This shaft brings belt power to a bevel gear inside a robot wrist. All positions are distances from the wrist centre along the shaft.

- Bevel gear: 8 mm bore, 11 to 19 mm, key 2 x 2 x 6 mm centred at 15.5 mm. A 0.5 mm shim follows.
- Bearings with 10 mm bores: 19.5 to 24.5 mm and 31 to 37 mm, with a loose sleeve between. The second one locates the shaft.
- Gear, shim, sleeve and inner rings are to be clamped as one stack.
- Lip seal for 10 mm: 40.5 to 44.5 mm.
- Aluminium pulley: 8 mm bore, 46.6 to 55.6 mm, same key centred at 50.2 mm. It must grip at 73 °C, and be fitted without force through the bearings.
- Peak torque 1 N m; belt pull 116 N at 51.9 mm; 6,070 rpm.
- We need 3,000 a year.

Stiffness and wear decide here, not strength. The belt's 116 N acts 17.9 mm from the middle of the locating bearing, which bends the 10 mm section to about 21 MPa. The seal needs a hard surface, so I take 42CrMo4, turned, with the seal track hardened and ground. The seats of the locating bearing and the pulley are ground too, as their tolerance is only 0.006 mm.

A collar, 12.8 mm across and 1.5 mm thick, stands at 37 mm. An M3 screw in the inner end clamps the whole stack against it. The shaft starts at 11.3 mm, 0.3 mm inside the gear, so the screw's washer bears on the gear and not on the shaft.

The locating bearing's seat is 10.004 mm for a light press. The pulley's seat is 8.032 mm over 5 mm, and 7.98 mm over the last 4 mm. The pulley slides on and finds its key before the press begins. A second M3 thread in the outer end draws it on, so the bearings stay unloaded. The pulley is first warmed to 100 °C, which widens its bore by 0.015 mm and takes away about half of the press. Cold, it would need about 2.5 kN at a friction of 0.15, too much for an M3 screw of class 8.8.

The part in CadQuery (millimetres):

```python
"""Turn shaft."""

import math
import cadquery as cq

PILOT = 0.01
LEAD = 0.3  # lead-in chamfer
PITCH = {2.5: 0.45, 3: 0.5, 4: 0.7, 5: 0.8, 6: 1}  # ISO metric coarse
BEVEL_BEARING = 19.5
CARTRIDGE_BEARING = 31
B6900_R, B6900_WIDTH = 5, 6
B6800_R = 5
COLLAR_R = 6.4
COLLAR = 1.5
END_GAP = 0.3
BEVEL_FLOOR = 11
SEAT_R = 4
TRACK_R = 5
PRESS, BEARING_PRESS = 0.016, 0.002  # radial interference of a pulley (u5, so that the light alloy still grips when hot) and of a bearing (k5)
PULLEY_SLIDE = 4  # a pulley slides this far, and has found its key, before the press begins
KEY, KEY_LENGTH, KEY_DEPTH = 2, 6, 1.2  # DIN 6885 A
PULLEY_WIDTH = 9
TURN_PULLEY_BACK = 46.6
END_THREAD, END_THREAD_DEPTH = 3, 7.5


def chamfered(profile):
    """The corners of a profile of (r, z) or (r, z, chamfer)."""
    points = []
    for k, (r, z, *size) in enumerate(profile):
        for other in (profile[k - 1], profile[(k + 1) % len(profile)]) if size else ():
            share = size[0] / math.dist((r, z), other[:2])
            points.append((r + (other[0] - r) * share, z + (other[1] - z) * share))
        if not size:
            points.append((r, z))
    return points


def turned(profile):
    """A round piece, from half its section."""
    return cq.Workplane("XZ").polyline(chamfered(profile)).close().revolve(360, (0, 0), (0, 1))


def drill_size(d):
    return round(d - PITCH[d], 2)


def drill_depth(d, depth):
    """How deep the drill's full diameter goes in a blind hole."""
    return depth + 1.6 * PITCH[d]


def drill_point(d):
    return d / 2 / math.tan(math.radians(70))


def tapped(d, depth):
    """What the drill and the tap take out, down from the origin."""
    r, core = d / 2, drill_size(d) / 2
    floor = -drill_depth(d, depth)
    return turned([(0, 0), (r + LEAD, 0), (r, -LEAD), (r, -depth), (core, -depth), (core, floor), (0, floor - drill_point(2 * core))])


def pulley_end(back):
    """The end of a shaft's seal track, which stops the pulley; the pulley's seat, and the slip fit that leads onto it."""
    end = back + PULLEY_WIDTH
    return [(TRACK_R - PILOT, back, LEAD), (SEAT_R + PRESS, back), (SEAT_R + PRESS, end - PULLEY_SLIDE), (SEAT_R - PILOT, end - PULLEY_SLIDE), (SEAT_R - PILOT, end, 0.4), (0, end)]


BEARING_SEAT_R = B6900_R + BEARING_PRESS


def keyseats(centres):
    return (
        cq.Workplane("YZ", origin=(SEAT_R - KEY_DEPTH, 0, 0))
        .pushPoints([(0, z) for z in centres])
        .slot2D(KEY_LENGTH, KEY, 90)
        .extrude(KEY)
    )


def collared_seat(bearing):
    """The seat of the 6900, and the collar behind it."""
    top = bearing + B6900_WIDTH
    return [(B6900_R, bearing), (BEARING_SEAT_R, bearing), (BEARING_SEAT_R, top), (COLLAR_R, top, 0.2), (COLLAR_R, top + COLLAR, 0.2)]


GEAR_SEAT_FROM = BEVEL_FLOOR + END_GAP
GEAR_SEAT_TO = BEVEL_BEARING + END_GAP
GEAR_END = [(0, GEAR_SEAT_FROM), (SEAT_R, GEAR_SEAT_FROM, LEAD), (SEAT_R, GEAR_SEAT_TO), (B6800_R, GEAR_SEAT_TO, LEAD)]
TURN_SHAFT_PROFILE = [*GEAR_END, *collared_seat(CARTRIDGE_BEARING), (TRACK_R - PILOT, CARTRIDGE_BEARING + B6900_WIDTH + COLLAR), *pulley_end(TURN_PULLEY_BACK)]
BEVEL_KEY = BEVEL_FLOOR + 4.5
TURN_KEYS = [BEVEL_KEY, TURN_PULLEY_BACK + 3.6]

thread = tapped(END_THREAD, END_THREAD_DEPTH)

result = (
    turned(TURN_SHAFT_PROFILE)
    .cut(thread.rotate((0, 0, 0), (1, 0, 0), 180).translate((0, 0, GEAR_SEAT_FROM)))
    .cut(thread.translate((0, 0, TURN_PULLEY_BACK + PULLEY_WIDTH)))
    .cut(keyseats(TURN_KEYS))
)
```
